Robots take this cover off a culture plate and put it back. It keeps dust out and lets gas in. Datum: plate centre, the plate's deck at z = 0; millimetres.

- Lid grippers expect 127 × 85 × 10 and lift with under 2 N.
- Plate body: 123.6 × 81.4 at the deck, widening by 1° a side downwards, with 6 mm cuts at both −x corners. Wells fill the middle 107.1 × 71.1 of the deck.
- Raised grips on the plate's long sides reach up to z −7.55 and must stay free.
- Top of the lid: z 5.65 at most.
- Another plate stands on top and must not slide off. Lugs inside its skirt are 124.4 apart lengthwise and 82.1 across, with 1.5 of height free between them.
- The wells should be visible through it.
- Humid air at 37 °C; ethanol wipes.
- Quantity: 20,000 a year.

With only 2 N to lift it, the lid has no latch or friction fit. It rests by its own weight, about 0.18 N.

It is a clear polystyrene tray, injection moulded with 1.2 mm walls and 1° of draft. The skirt comes 7 mm down over the plate, which leaves 0.55 mm above the raised grips and puts the top 3 mm above the deck. Inside it measures 124.6 × 82.6 mm at the rim, for 0.39 mm of play a side lengthwise and 0.49 mm across. Two cut corners match the plate's, so it goes on one way round.

Eight short ribs under the ceiling land on the deck outside the wells and hold a 1 mm gap for gas.

On top, a rim 123.9 × 81.6 mm and 0.8 mm high fits between the next plate's lugs with about 0.26 mm a side. A 0.5 mm chamfer leads it in, leaving 0.3 mm of upright face to locate the plate.

The part in CadQuery (millimetres):

```python
"""Lid, the way up that it is used. Here z = 0 is the skirt's lower edge, 7 below the plate's deck."""

import math

import cadquery as cq

DRAFT = 1
BODY_CUT = 6
EDGE_R = 0.3
LID_L, LID_W, LID_H, LID_R, LID_CUT, LID_WALL, ROOT_R = 127, 85, 10, 3, 6.8, 1.2, 0.4
LID_LAP = 7
REST_X, REST_L, REST_W = (35, 52), 2.5, 0.8  # ribs that rest on the deck
STACK_L, STACK_W, STACK_R = 123.9, 81.6, 1.8  # rim that locates the next plate of a stack by its lugs
STACK_WALL, STACK_H, STACK_LEAD = 1, 0.8, 0.5  # the rim's section and lead-in
LID_TOP = LID_H - STACK_H
CEILING_Z = LID_TOP - LID_WALL


def both_sides(xs, y):
    return [(sx * x, sy * y) for x in xs for sx in (-1, 1) for sy in (-1, 1)]


def downward(z):
    return cq.Plane(origin=(0, 0, z), xDir=(1, 0, 0), normal=(0, 0, -1))


def keyed_outline(length, width, cut, radius, inset=0):
    """A rounded rectangle with the two corners at -x cut off."""
    x, y = length / 2 - inset, width / 2 - inset
    c = cut - inset * (2 - math.sqrt(2))
    points = [(-x, c - y), (c - x, -y), (x, -y), (x, y), (c - x, y), (-x, y - c)]
    return cq.Sketch().polygon(points + points[:1]).vertices().fillet(radius - inset)


def lid_hollow():
    """The room under the lid, between its resting ribs."""
    hollow = (
        cq.Workplane("XY")
        .placeSketch(keyed_outline(LID_L, LID_W, LID_CUT, LID_R, inset=LID_WALL))
        .extrude(CEILING_Z, taper=DRAFT)
        .faces(">Z")
        .edges()
        .fillet(ROOT_R)
    )
    ribs = (
        cq.Workplane(downward(CEILING_Z))
        .pushPoints(both_sides(REST_X, LID_W / 2 - LID_WALL))
        .rect(REST_W, 2 * REST_L)
        .extrude(CEILING_Z - LID_LAP, taper=DRAFT)
    )
    return hollow.cut(ribs)


lid = (
    cq.Workplane("XY")
    .placeSketch(keyed_outline(LID_L, LID_W, LID_CUT, LID_R))
    .extrude(LID_TOP, taper=DRAFT)
    .faces(">Z")
    .edges()
    .fillet(EDGE_R)
)
rim = (
    cq.Workplane("XY", origin=(0, 0, LID_TOP))
    .placeSketch(keyed_outline(STACK_L, STACK_W, BODY_CUT, STACK_R))
    .extrude(STACK_H, taper=DRAFT)
)
lid = lid.union(rim).faces(">Z").edges().chamfer(STACK_LEAD)
recess = (
    cq.Workplane(downward(LID_H))
    .placeSketch(keyed_outline(STACK_L, STACK_W, BODY_CUT, STACK_R, inset=STACK_WALL))
    .extrude(STACK_H, taper=DRAFT)
)

result = lid.cut(recess).cut(lid_hollow())
```
